A wheel drive's bracket is screwed down on a hollow aluminium rib in a robot's tub, and this part takes the screws from inside. The rib's top is 3 mm thick. Beneath it lie 126 mm of flat width between the bends and 22 mm of height down to the floor. The bracket has four M8 screws at ±50 mm across the rib and ±16 mm along it, from the part's centre; they reach 11 mm below the rib's top sheet.

At peak the drive's chain pulls with 3.4 kN across the rib, 96 mm to one side of the centre along it. The line of this pull passes 50 mm above the rib's top at mid-width and rises by 13.5°. The rib is welded shut before the bracket is fitted, so nobody can hold or replace anything inside. Make 200 a year.

The chain's pull tips the bracket across the rib with 3.3 × 50 = 165 Nm. Over screws 100 mm apart that is 1.65 kN on a pair, or about 0.8 kN a screw. The pull's upward part, 0.8 kN at 96 mm to the side, adds at least as much again on the two screws nearer the chain. Single nuts would press this into 3 mm aluminium at four small spots.

One plate of 125 × 100 × 8 mm spreads it instead. It fills the flat from bend to bend, so the load reaches the rib's legs and doesn't bend the middle of the sheet. It is S235 steel, whose M8 threads hold well in 8 mm; the screws pass right through and still clear the floor.

Two M3 threads, 25 mm either side of the centre, take screws from above that hold the plate until the bracket is on. The outline is laser-cut with 8 mm corners, then the holes are drilled and tapped. Zinc plating protects the steel, since it can't be reached later.

The model, in build123d:

```python
"""Nut plate. Lies in the rib from bend to bend, and hands the drive's pull to its legs. The rib bears 155 MPa at the chain's peak pull of 3.4 kN, and 77 at half that pull."""

from build123d import *

NUT_PLATE = (125, 100, 8)
NUT_PLATE_BOLTS = [(x, y) for x in (-50, 50) for y in (-16, 16)]
KEEPERS = [(-25, 0), (25, 0)]
CUT, UPWARD = Mode.SUBTRACT, (Align.CENTER, Align.CENTER, Align.MIN)


def rod(d, z0, z1, mode=Mode.ADD):
    with Locations((0, 0, z0)):
        Cylinder(d / 2, z1 - z0, align=UPWARD, mode=mode)


def holes(places, d, z0, z1):
    with Locations(*places):
        rod(d, z0, z1, CUT)


def outline(length, width, radius, z=0):
    with BuildSketch(Plane.XY.offset(z)) as sketch:
        RectangleRounded(length, width, radius)
    return sketch.sketch


length, width, thick = NUT_PLATE
with BuildPart() as plate:
    extrude(outline(length, width, 8), thick)
    holes(NUT_PLATE_BOLTS, 8, 0, thick)
    holes(KEEPERS, 3, 0, thick)  # two screws hold it until the bracket is on

result = plate.part
```
